Joins a contactor's laminated armature to its plastic carrier. Datum: centre of the armature, y along the key.

- The armature is 36 mm deep in y. A carrier cheek stands on each side, with outer faces at y = ±21.
- A slot 10.2 x 1.7 mm runs straight through all three.
- When the magnet closes, the armature drags the carrier along by this joint against 145 N of springs, shared by the two cheeks. It stops with a knock after 9 mm.
- Coil springs 12 mm in diameter stand at (15, 28) and (-15, -28), so stay within 9 mm of the centre line.
- It goes in from one end and must never work loose. The plastic must not be pressed or spread.
- Dry cabinet air; 30,000 a year.

A flat strip that fills the slot is enough: 10 x 1.5 mm, blanked from DC01 sheet. The 145 N shears it at two places, 145 / (2 x 15 mm²) = 5 MPa, so strength doesn't set the size. The width spreads the knocks over the brittle cheeks.

One end has a head 14 mm wide, which can't pass the slot and stays 2 mm clear of the springs. The other end sticks out 2.6 mm beyond the cheek. After assembly its last 2.5 mm are pinched from 1.5 to 1.2 mm thick and spread to 12.5 mm wide, which locks the key without force on the plastic. About 0.5 mm of end play remains between the head's fillets and the tail, so neither squeezes the carrier.

DC01 is soft enough for that staking. The blank is tumbled, so that no burr cuts the slot, and zinc plated against rust.

The part in build123d (millimetres):

```python
"""Armature key."""

from build123d import *

DRAFT = 0.5
SLIP = 0.1
KEY_W = 10
KEY_T = 1.5
KEY_HEAD = (14, 2.5)
KEY_STAKED = (12.5, 2.5, 1.2)
CARRIER = (89.4, 42)


def pad(size, places, start, end, radius=0, plane=Plane.XY, draft=DRAFT, mode=Mode.ADD):
    """Rectangles (w, h) or circles (d), sketched at start and extruded to end; they narrow by the draft."""
    with BuildSketch() as outline:
        if not isinstance(size, tuple):
            Circle(size / 2)
        elif radius:
            RectangleRounded(*size, radius)
        else:
            Rectangle(*size)
    feature = extrude(outline.sketch, abs(end - start), taper=draft, mode=Mode.PRIVATE)
    way = Rot(0 if end > start else 180, 0, 0)
    add([plane.location * Pos(u, v, start) * way * feature for u, v in places], mode=mode)


def pocket(*sizes, **options):
    pad(*sizes, **options, mode=Mode.SUBTRACT)


def blank(corners, thickness):
    """A stamped outline from corners (x, y, radius)."""
    with BuildSketch() as outline:
        Polygon(*[corner[:2] for corner in corners], align=None)
        for x, y, radius in corners:
            fillet(outline.vertices().sort_by_distance((x, y, 0))[0], radius)
    extrude(outline.sketch, thickness, dir=(0, 0, 1))


def mirrored(half):
    """A whole outline from its right half; a third number is a corner's radius."""
    return half + [(-x, *rest) for x, *rest in reversed(half) if x]


KEY_END = CARRIER[1] / 2
KEY_TAIL = KEY_END + SLIP + KEY_STAKED[1]
KEY_OUTLINE = mirrored([(KEY_W / 2, -KEY_TAIL, 0.8), (KEY_W / 2, KEY_END + 0.8, 0.8), (KEY_HEAD[0] / 2, KEY_END + 0.8, 0.8),
                        (KEY_HEAD[0] / 2, KEY_END + 0.8 + KEY_HEAD[1], 0.8)])
staked = True

with BuildPart() as key:
    blank(KEY_OUTLINE, KEY_T)
    if staked:  # its tail is pinched wider than the carrier's slot
        tail, inset = [(0, KEY_STAKED[1] / 2 - KEY_TAIL)], (KEY_T - KEY_STAKED[2]) / 2
        pocket(KEY_STAKED[:2], tail, 0, KEY_T, draft=0)
        pad(KEY_STAKED[:2], tail, inset, KEY_T - inset, 0.8, draft=0)

result = key.part
```
